Design the shaft of a flat servo motor that turns one hand of a robot; 800 a year. Distances count rearward from the front face of its front bearing. Two 5 × 13 × 4 mm bearings stand at 0 to 4 mm and at 20.4 to 24.4 mm, with inner rings about 7.5 mm across. Between them the shaft carries a bonded magnet ring, 18 mm bore and 8 mm long, from 8.35 to 16.35 mm, which runs 0.4 mm inside the stator. In front, a pinion with a 5.005 mm bore sits from −9.6 to −1.3 mm, held by an M2 set screw at −3.2 mm; a wall stands at −10 mm. An encoder magnet, 4 mm in diameter, is bonded to the rear end at 24.4 mm. Peak torque is 0.2 N·m at about 1,900 rpm.

With only 0.4 mm of air round the magnet ring, everything must run true to the bearings. Shaft and magnet hub are therefore one piece, turned from heat-treated 42CrMo4, with the journals ground.

The hub is 17.97 mm in diameter, which leaves 0.03 mm on the diameter for adhesive. A collar 1.5 mm thick in front of it sets the ring's position. On both sides the shaft drops to 6.8 mm, so its shoulders touch only the bearings' inner rings. The journals are 5.006 mm, a light press fit.

The front end is 5 mm, a close sliding fit in the pinion, and stops 0.5 mm before the wall. A flat 0.5 mm deep runs from the end to −1.3 mm. The set screw bears on it and can't raise a burr that would jam the pinion. Torque is no concern: reckoned on the 4.5 mm left at the flat, it is 16 × 200 / (π × 4.5³) = 11 MPa.

CAD program (FreeCAD, mm):

```python
"""Wrist motor shaft."""

import FreeCAD as App
import Part
from FreeCAD import Vector
import math

K5 = 0.006
WRIST_BEARING = (5, 13, 4)
WRIST_MOTOR = (42, 26, 22, 1, WRIST_BEARING[0], 9.5, 48, 3, 26)
bearing_z = 0
stator = (23.2, 38, 15.3)
rotor = (18, 22.4, 8)
BOND = 0.03
FLAT = 0.5


def chamfered(rows):
    """The corners of a turned profile. A row is (r, z), or (r, z, chamfer)."""
    points = []
    for last, row, following in zip(rows[-1:] + rows[:-1], rows, rows[1:] + rows[:1]):
        if len(row) == 2:
            points.append(row)
            continue
        for other in (last, following):
            share = row[2] / math.dist(row[:2], other[:2])
            points.append((row[0] + (other[0] - row[0]) * share, row[1] + (other[1] - row[1]) * share))
    return points


def profile(rows):
    points = [Vector(r, 0, z) for r, z in chamfered(rows)]
    return Part.Face(Part.makePolygon(points + points[:1]))


# Heights in a motor: the housing's floor, the stator, the magnet ring, the rear bearing and the shaft's end.
z_floor = bearing_z + WRIST_BEARING[2]
z_stator = z_floor + 0.7
z_rotor = z_stator + (stator[2] - rotor[2]) / 2
z_rear = z_stator + stator[2] + 0.4
z_end = WRIST_MOTOR[1] - 1.6

reach, end, journal = WRIST_MOTOR[5], WRIST_MOTOR[4] / 2, (WRIST_BEARING[0] + K5) / 2
shoulder, hub = end + 0.9, (rotor[0] - BOND) / 2

motor_shaft_rows = [
    (0, -reach),
    (end, -reach, 0.4),
    (end, bearing_z - 0.5),
    (journal, bearing_z - 0.5),
    (journal, z_floor),
    (shoulder, z_floor, 0.2),
    (shoulder, z_rotor - 1.5),
    (hub + 1, z_rotor - 1.5, 0.3),
    (hub + 1, z_rotor, 0.2),
    (hub, z_rotor),
    (hub, z_rotor + rotor[2], 0.5),
    (shoulder, z_rotor + rotor[2]),
    (shoulder, z_rear, 0.2),
    (journal, z_rear),
    (journal, z_end, 0.3),
    (0, z_end),
]
shaft = profile(motor_shaft_rows).revolve(Vector(0, 0, 0), Vector(0, 0, 1), 360)

# The flat for the pinion's set screw.
z0, z1 = -reach, -WRIST_MOTOR[3] - 0.3
flat = Part.makeBox(FLAT + 1, 2 * end, z1 - z0, Vector(end - FLAT, -end, z0))

result = shaft.cut(flat)
Part.show(result)
```
